Inside a robot's wrist, the drive of the last joint turns a corner through a pair of equal bevel gears. This is the driving one, with its shaft. Distances are from the point where the two axes meet.

- Mate: 16 straight teeth, module 2.5, at 90°.
- It runs inside a hollow shaft whose 35 mm mouth begins at 24 mm.
- Bearings of 15 mm bore: one from 30 to 41 mm, one from 111 to 120 mm, with loose sleeves between them.
- A 1 mm shim, 15 × 21 mm, lies against the first bearing and sets the mesh.
- A lip seal for a 15 mm shaft sits from 122 to 129 mm.
- A coupling is pressed on from 150 to 172 mm. Its hub has 19 involute splines, module 0.7, 25°, 14.94 mm across the roots.
- Peak torque 26 N m, at about 2,000 rpm, in grease.
- We can't grind or lap teeth.
- 300 a year.

Pinion and shaft are one piece, because a 15 mm shaft leaves no room for a joint under teeth this small. It is 159 mm long and turned on a centre from 16MnCr5.

The head runs from 13 to 23 mm and ends 1 mm short of the hollow shaft's mouth. Behind it a 20 mm collar ends at 29 mm and bears on the shim.

The teeth are straight, so that they can be milled, and 0.07 mm thin: 0.05 mm for backlash and 0.02 mm for what hardening moves. They are then case-hardened.

From the collar to 140 mm the journal is ground to 15.012 mm, a light press in the bearings' inner rings, and the seal runs on the same diameter.

The splines are 14.98 mm over the tips and press into the coupling by 0.04 mm. Ahead of them a neck of 11.55 mm, 10 mm long, lets the hob run out. It is the weakest section: 26 N m gives 16 × 26,000 / (π × 11.55³) = 86 MPa in shear.

The part in build123d (millimetres):

```python
"""J6 bevel pinion."""

import math
from collections import namedtuple
from build123d import *

WAYS = {"+X": (1, 0, 0), "-X": (-1, 0, 0), "+Y": (0, 1, 0), "-Y": (0, -1, 0), "+Z": (0, 0, 1), "-Z": (0, 0, -1)}
Turned = namedtuple("Turned", "outside inside", defaults=((),))  # (radius, z) from end to end
Bend = namedtuple("Bend", "start middle end r")  # a corner of an outline; r is negative where it turns clockwise
Bevel = namedtuple("Bevel", "teeth front back")
Splines = namedtuple("Splines", "d start end play", defaults=(0,))  # by the diameter of the hub's roots; the play comes off the shaft's teeth


def polar(r, angle, centre=(0, 0)):
    return centre[0] + r * math.cos(math.radians(angle)), centre[1] + r * math.sin(math.radians(angle))


def on(axis, level, spots):
    """Points of a face across that axis: (y, z) on X, (x, z) on Y, (x, y) on Z."""
    return [{"X": (level, a, b), "Y": (a, level, b), "Z": (a, b, level)}[axis[-1]] for a, b in spots]


def steps(start, *lengths):
    """A stepped line from (diameter, the z where it ends)."""
    ends = [start, *(z for _, z in lengths)]
    return [(d / 2, z) for (d, _), a, b in zip(lengths, ends, ends[1:]) for z in (a, b)]


def rounded(corners):
    """An outline through (a, b) or (a, b, fillet radius)."""
    path = []
    for before, (a, b, *r), after in zip([corners[-1], *corners], corners, [*corners[1:], corners[0]]):
        come, go = (math.degrees(math.atan2(q[1] - p[1], q[0] - p[0])) for p, q in ((before, (a, b)), ((a, b), after)))
        turn = (go - come + 180) % 360 - 180
        r = math.copysign(r[0], turn) if r else 0
        centre = polar(r, come + 90, polar(-r * math.tan(math.radians(turn / 2)), come, (a, b)))
        path.append(Bend(*(polar(r, come - 90 + turn * f, centre) for f in (0, 0.5, 1)), r))
    return path


def bevel_blank(bevel):
    """Front face, tip cone and back cone of a mitre gear whose apex is the origin."""
    r, tip = BEVEL_MODULE * bevel.teeth / 2, BEVEL_TIP / math.sqrt(2)
    return [(bevel.front * (r + tip) / (r - tip), bevel.front), (r + tip, r - tip), (2 * r - bevel.back, bevel.back)]


def thinning(module, teeth):
    return round(BACKLASH + QUENCH * module * teeth, 2)


def over_splines(d):
    return d - 0.2


def over_pressed_splines(d):
    """Their tips are pressed into the roots of the hub, and centre it."""
    return d - PLAY + PRESS


def under_splines(d):
    return over_splines(d) - 4.5 * SPLINE_MODULES[d]


def spline_teeth(d):
    return round(over_splines(d) / SPLINE_MODULES[d]) - 2


def spline_shift(d):
    return (over_splines(d) / SPLINE_MODULES[d] - spline_teeth(d) - 2) / 2


def run_out(splines, to):
    """The neck in which the hob runs out: its diameter, start and end."""
    return under_splines(splines.d) - 0.1, *sorted((to, min((splines.start, splines.end), key=lambda z: abs(z - to))))


CHAMFER = 0.5
PLAY = 0.06  # off the diameter of pilots and running shafts
PRESS = 0.04
TIGHT, SLIP = 0.012, 0.02  # on the diameter of pressed and of sliding seats for bearings and gears
BACKLASH, QUENCH = 0.05, 0.0005
SPLINE_MODULES = {15: 0.7, 20: 0.8, 30: 0.8, 50: 1}
SPLINE_ANGLE = 25
SHIM = 1
BEVEL_MODULE, BEVEL_TIP, BEVEL_ROOT = 2.5, 2.2, 3  # straight teeth, finish-milled, in place of lapped spiral ones
SMALL_BEVEL = Bevel(16, 13, 23)
CROSS_BEARINGS = (30, 76)
SMALL_BEVEL_HEAD = bevel_blank(SMALL_BEVEL) + steps(SMALL_BEVEL.back, (20, CROSS_BEARINGS[0] - SHIM))
J6_PINION_SPLINES = Splines(15, 150, 172)
J6_PINION_NECK = run_out(J6_PINION_SPLINES, 140)
J6_BEVEL_PINION = Turned(SMALL_BEVEL_HEAD + steps(30 - SHIM, (15 + TIGHT, J6_PINION_NECK[1]), (over_pressed_splines(15), J6_PINION_SPLINES.end)))
CUT = Mode.SUBTRACT


def across(axis, level=0, centre=(0, 0)):
    """The sketch plane across an axis; its normal is +X, -Y or +Z."""
    plane = {"X": Plane.YZ, "Y": Plane.XZ, "Z": Plane.XY}[axis[-1]]
    return Plane(on(axis, level, [centre])[0], plane.x_dir, plane.z_dir)


def outline(plane, path):
    with BuildSketch(plane) as sketch:
        with BuildLine():
            for bend, following in zip(path, [*path[1:], path[0]]):
                if math.dist(bend.start, bend.end) > 1e-6:
                    ThreePointArc(bend.start, bend.middle, bend.end)
                if math.dist(bend.end, following.start) > 1e-6:
                    Line(bend.end, following.start)
        make_face()
    return sketch.sketch


def slab(axis, path, start, end, edge=0, mode=Mode.ADD):
    """An outline extruded along an axis, with both rims rounded by edge."""
    with BuildPart(mode=Mode.PRIVATE) as solid:
        extrude(outline(across(axis, min(start, end)), path), abs(end - start), dir=WAYS["+" + axis])
        if edge:
            ends = solid.faces().sort_by(getattr(Axis, axis))
            fillet(ends[0].edges() + ends[-1].edges(), edge)
    add(solid.part, mode=mode)


def spun(corners, axis="Z", centre=(0, 0), mode=Mode.ADD):
    """(radius, place along the axis[, fillet]) revolved."""
    origin, way = on(axis, 0, [centre])[0], Vector(WAYS["+" + axis])
    radial = across(axis).x_dir
    revolve(outline(Plane(origin, radial, radial.cross(way)), rounded(corners)), Axis(origin, way), mode=mode)


def disc(axis, centre, r, start, end, edge=0, bore=0, mode=Mode.ADD):
    spun([(bore, start), (r, start, edge), (r, end, edge), (bore, end)], axis, centre, mode)


def section_of(shape):
    """The half section of a turned piece, anticlockwise, with every square outer corner chamfered."""
    bore = list(shape.inside) or [(0, shape.outside[0][1]), (0, shape.outside[-1][1])]
    points, section = [*shape.outside, *bore[::-1]], []
    for p, q, s in zip([points[-1], *points], points, [*points[1:], points[0]]):
        come, go = Vector(q) - Vector(p), Vector(s) - Vector(q)
        if q[0] and min(come.length, go.length) > 2 * CHAMFER + SLIP and come.normalized().cross(go.normalized()).Z > 0.99:
            section += [tuple(Vector(q) + way.normalized() * CHAMFER)[:2] for way in (-come, go)]
        else:
            section.append(q)
    return section


def turn(shape):
    spun(section_of(shape))


def undercut(d, start, end):
    """The relief at the end of a thread or of splines."""
    disc("Z", (0, 0), d / 2 + 3, start, end, bore=d / 2, mode=CUT)


def half_gap(module, teeth, r, thinned, pressure_angle=20):
    """Half the angle of the gap between two involute teeth at a radius."""
    pitch, involute = module * teeth / 2, lambda angle: math.tan(angle) - angle
    pressure = math.radians(pressure_angle)
    roll = math.acos(min(pitch * math.cos(pressure) / r, 1))
    return math.degrees((math.pi * module / 4 + thinned / 2) / pitch - involute(pressure) + involute(roll))


def flank_radii(pitch, root, tip):
    """Root, foot of the involute, a point on it, and tip."""
    foot = max(root, pitch * math.cos(math.radians(20)) + 0.1 * (tip - root))
    return root, foot, 0.55 * foot + 0.45 * tip, tip


def tooth_gap(flank):
    """The outline of a gap about the first axis, from the four points of one flank."""
    other = [(a, -b) for a, b in flank]
    return [Bend(*[other[0]] * 3, 0), Bend(*other[1:], 1), Bend(*[(flank[-1][0] + 1, 0)] * 3, 0), Bend(*flank[:0:-1], 1), Bend(*[flank[0]] * 3, 0)]


def cut_gaps(flank, teeth, start, end):
    with BuildPart(mode=Mode.PRIVATE) as tool:
        slab("Z", tooth_gap(flank), start, end)
    with PolarLocations(0, teeth, 180 / teeth):
        add(tool.part, mode=CUT)


def spline_gap(splines, r):
    module = SPLINE_MODULES[splines.d]
    thinned = splines.play - 2 * spline_shift(splines.d) * module * math.tan(math.radians(SPLINE_ANGLE))
    return half_gap(module, spline_teeth(splines.d), r, thinned, SPLINE_ANGLE)


def spline_radii(splines, tip=0):
    """Foot, middle and tip of the flank that bears."""
    return [splines.d / 2 - depth for depth in (1.1, 0.55, tip)]


def cut_splines(splines):
    """On a shaft, one tooth on +x."""
    radii = under_splines(splines.d) / 2, *spline_radii(splines)
    cut_gaps([polar(r, spline_gap(splines, r)) for r in radii], spline_teeth(splines.d), splines.start, splines.end)


def bevel_flank(bevel):
    """A mitre gear's flank on its back cone, from root to tip: (height over the pitch cone, half gap)."""
    teeth = bevel.teeth * math.sqrt(2)
    pitch, thinned = BEVEL_MODULE * teeth / 2, thinning(BEVEL_MODULE, bevel.teeth)
    spots = [polar(r, half_gap(BEVEL_MODULE, teeth, r, thinned)) for r in flank_radii(pitch, pitch - BEVEL_ROOT, pitch + BEVEL_TIP + 0.3)]
    return [(up - pitch, side) for up, side in spots]


def cut_bevel_teeth(bevel):
    """Straight teeth that run to the apex, one of them on +x."""
    cone, slant = BEVEL_MODULE * bevel.teeth / math.sqrt(2), Vector(1, 0, 1).normalized()
    sections = [outline(Plane(slant * cone * f, (1, 0, -1), slant), tooth_gap([(up * f, side * f) for up, side in bevel_flank(bevel)])) for f in (0.5, 1.1)]
    tool = loft(sections, ruled=True, mode=Mode.PRIVATE)
    with PolarLocations(0, bevel.teeth, 180 / bevel.teeth):
        add(tool, mode=CUT)


with BuildPart() as part:
    turn(J6_BEVEL_PINION)
    undercut(*J6_PINION_NECK)
    cut_splines(J6_PINION_SPLINES)
    cut_bevel_teeth(SMALL_BEVEL)

result = part.part
```
